- Hand control of an air pressure regulator. It turns the setting screw when lifted 3 mm and locks it when pushed down.
- Datum: the flat top of the fixed round tower that it covers. The tower is Ø22.6 and ends on a wider thread 18 mm below.
- On the tower's top stand 24 pointed teeth, 3 mm high and 1 mm thick, between Ø17.4 and Ø22.3.
- The screw ends in a 7 mm square, from 0.3 below to 7.2 mm above the datum.
- Two sprung fingers in the tower's sides carry nubs (Ø23.5 over both, 14.5 mm below) and barbs (Ø23.7, undersides 12.8 mm below). These are to give the click and keep the knob on.
- A mounting nut with a Ø28.4 bore must pass over it.
- Torque 1.2 N m, by oily hands, at 0 to 60 °C.
- 100,000 a year.

The mounting nut caps the diameter at 28.4 mm, so the grip comes from ribs: twelve, 4.3 mm wide, out to Ø27.8 on a Ø27 cap. At 1.2 N m the fingers pull with about 86 N at the rim.

Moulded acetal suits the sliding square and can let an inner bead spring off the core. The bead narrows the Ø24 bore to Ø22.9, a stretch of 4.8%. It rides over the nubs for the click, and its top meets the barbs' edges after 3 mm. A flat top would also hook on the core, 0.55 mm deep and square to the pull, and would shear instead of springing off. So the top slopes at 45°, from z = 1.3 at Ø22.9 to z = 1.85 at Ø24 in the program. A hard pull can press the fingers in along this slope, so the hold must be tried on the first samples.

Twenty-four teeth hang from the roof and overlap the tower's by 2.7 mm, so the 3 mm lift frees them with 0.3 mm to spare. Their points steer them into the gaps. The square socket starts level with the tower's top and is 7.5 mm deep, so 4.2 mm of the square still drives when the knob is up. Walls are about 1.5 mm and the roof is 2 mm, drafted for the core.

CAD program (build123d, mm):

```python
"""Knob, open end down. z = 0 is its lower edge; the tower's top, the brief's datum, is at z = 17.5 when the knob is down."""

from math import radians, tan
from build123d import *

DRAFT, DEEP_DRAFT, CAST_DRAFT = 0.6, 0.7, 2  # degrees; the knob uses only the first
TAPER, DEEP_TAPER, CAST_TAPER = (2 * tan(radians(a)) for a in (DRAFT, DEEP_DRAFT, CAST_DRAFT))  # of a diameter, over 1 mm
PLAY = 0.3  # between mouldings
PORT_Z = 137.5
BODY_TOP = 25
HEAD_Z = PORT_Z + BODY_TOP
KNOB_Z, KNOB_D, KNOB_H, KNOB_R = 173, 27, 27, 3
RIBS, RIB_D, RIB_W, RIB_SPAN = 12, 27.8, 4.3, (2, 21.5)
KNOB_BORE, KNOB_ROOF = 24, 2
BEAD_D = 22.9
BEAD_Z = 1.5
TEETH = 24
TOOTH_T = 1
TOOTH_POINT = 0.9
CROWN_BORE = 17.4
TOWER_TOP = 28
SQUARE = 7
SQUARE_BOSS = 11.5
CUT = Mode.SUBTRACT


def turned(*corners, arc=360, mode=Mode.ADD):
    """Revolves a half section about z; a corner is (diameter, z) or (diameter, z, radius). An arc is centred on +x."""
    with BuildSketch(Plane.XZ.rotated((0, 0, -arc / 2))) as half:
        Polygon(*[(d / 2, z) for d, z, *_ in corners], align=None)
        for d, z, radius in (c for c in corners if len(c) == 3):
            fillet(half.vertices().sort_by_distance((d / 2, z))[0], radius)
    return revolve(half.sketch, Axis.Z, arc, mode=mode)


def around(feature, count, start=0, mode=Mode.ADD):
    with PolarLocations(0, count, start):
        add(feature, mode=mode)


def lock_tooth(outside, height):
    """A tooth of the knob's lock, standing on z = 0; its point finds the way between the others."""
    root = TOOTH_T + TAPER * height
    with BuildPart() as tooth:
        with BuildSketch(Plane.YZ.offset(CROWN_BORE / 2)):
            Polygon((0, 0), (root / 2, 0), (TOOTH_T / 2, height - TOOTH_POINT), (0, height), align=None)
            mirror(about=Plane.YZ)
        extrude(amount=(outside - CROWN_BORE) / 2)
    return tooth.part


(low, high), roof, boss = RIB_SPAN, KNOB_H - KNOB_ROOF, HEAD_Z + TOWER_TOP - KNOB_Z
with BuildPart() as knob:
    turned((KNOB_BORE + 0.2, 0), (KNOB_D - 0.4, 0, 0.6), (KNOB_D, low), (KNOB_D - TAPER * KNOB_H, KNOB_H, KNOB_R), (0, KNOB_H), (0, roof),
           (BEAD_D - 0.2, roof, 1), (BEAD_D, boss), (KNOB_BORE - TAPER * boss, boss - 1),
           (KNOB_BORE, BEAD_Z + 0.35), (BEAD_D, BEAD_Z - 0.2), (KNOB_BORE, BEAD_Z - 1.1))  # the bead's top slopes at 45 degrees, to spring off the core
    with BuildSketch(Plane.XY.offset(low)):  # grip ribs
        with PolarLocations(RIB_D / 2, RIBS):
            Rectangle(RIB_D - KNOB_BORE - 0.2, RIB_W)
        Circle(RIB_D / 2, mode=Mode.INTERSECT)
    extrude(amount=high - low, taper=DRAFT)
    around(Pos(0, 0, roof) * Rot(X=180) * lock_tooth(KNOB_BORE, roof - boss - PLAY), TEETH)
    with BuildSketch(Plane.XY.offset(roof)):
        RectangleRounded(SQUARE_BOSS, SQUARE_BOSS, 2)
    extrude(amount=boss - roof, taper=DRAFT)
    with BuildSketch(Plane.XY.offset(boss)):
        Rectangle(SQUARE + PLAY, SQUARE + PLAY)
    extrude(amount=roof - boss, taper=DRAFT, mode=CUT)

result = knob.part
```
